This plate is the floor of an exchangeable capillary cartridge, placed by gloved hands and lit from below at 280 nm.

Datum: the capillary's middle, at the level of the seat.
- Glued on top: a slit foil, 14 x 52, centred; and two open tanks, each from 26 to 42 along the capillary, from 16.5 behind it to 6 in front. The plate closes the tanks' bottoms.
- Seat: flat, from 70 left to 58 right. Three screw heads, 5.5 across and 3 high, stand on it: one 14 behind and 63 left, and two at 53.5 right, 10 behind and 12 in front.
- Two 3 mm pins stand 15 in front of the capillary, at ±22.5. They set its position across.
- A 3 mm pin, 10 high, stands 6 behind and 44 right. It sets the position lengthwise to 0.2 mm.
- A ledge lies 17.5 behind. A 2.5 mm ball, centred 1.5 above the seat, springs 0.8 out of it with 4 to 9 N and should stay half pressed in.
- It must not lie down turned end for end.
- Dilute acid and base; 3.5 kV between the tanks; 2 N on each tank.

200 a year.

Ordinary glass absorbs much of the light at 280 nm, so the plate is quartz, cut from 2 mm sheet. Quartz also insulates and stands the acid and base.

The front edge lies 13.5 mm from the capillary, where it touches both pins. The back edge lies at 17.1, which leaves 0.4 to the ledge and keeps the ball half pressed in. The ball meets the edge 1.5 above the seat, within the plate's thickness. A 0.5 mm bevel along the lower back edge leads the plate down past it.

A 3.3 mm hole over the tall pin gives 0.15 mm of play each way. The plate runs from 59 left to 50 right, which clears the screw heads by 1.25 and 0.75 mm. Turned end for end, it has solid quartz over that pin and stays tilted, so the mistake shows. Slid left until it clears the pin, it would reach 66.5 left and lie on the screw head there.

Corners are rounded to 1 mm, because sharp quartz corners chip. Left sharp, the long edges of cut quartz would slice gloves and fingers, so every outer edge except the lower back one, which has its larger bevel, gets a ground bevel of 0.2 mm. The pins and the ball still meet flat quartz.

The model, in build123d:

```python
"""Cartridge plate."""

from build123d import *

X, Y, Z = Vector(1, 0, 0), Vector(0, 1, 0), Vector(0, 0, 1)
CUT = Mode.SUBTRACT
REACH = 38
KEY_PIN = (32, 44)
SLIDE_T, SLIDE_BEVEL, EDGE_BEVEL, KEY_HOLE = 2, 0.5, 0.2, 3.3
SLIDE_OUTLINE = [(-17.1, -59), (13.5, -59), (13.5, 50), (-17.1, 50)]  # too long to lie down anywhere but over the key pin


def at(point, way=Z, across=None):
    """A place whose z points along way."""
    return Location(Plane(Vector(point), x_dir=across or (Y if abs(way.X) > 0.9 else X), z_dir=way))


def vees(places, into, deep, length):
    """90 degree grooves, each from its place along y."""
    with BuildPart() as part:
        for place in places:
            with BuildSketch(at(place, Y, into)):
                Polygon((0, -deep), (deep, 0), (0, deep), align=None)
            extrude(amount=length)
    return part.part


with BuildPart() as plate:
    with BuildSketch() as plan:
        Polygon(*SLIDE_OUTLINE, align=None)
        fillet(plan.vertices(), 1)
        with Locations((KEY_PIN[0] - REACH, KEY_PIN[1])):
            Circle(KEY_HOLE / 2, mode=CUT)
    extrude(amount=SLIDE_T)
    for side in (0, -1):  # bottom and top: sharp quartz slices gloves
        chamfer(plate.faces().sort_by(Axis.Z)[side].outer_wire().edges(), EDGE_BEVEL)
    add(vees([(*SLIDE_OUTLINE[0], 0)], Z, SLIDE_BEVEL, SLIDE_OUTLINE[-1][1] - SLIDE_OUTLINE[0][1]), mode=CUT)  # leads past the ball

result = plate.part
```
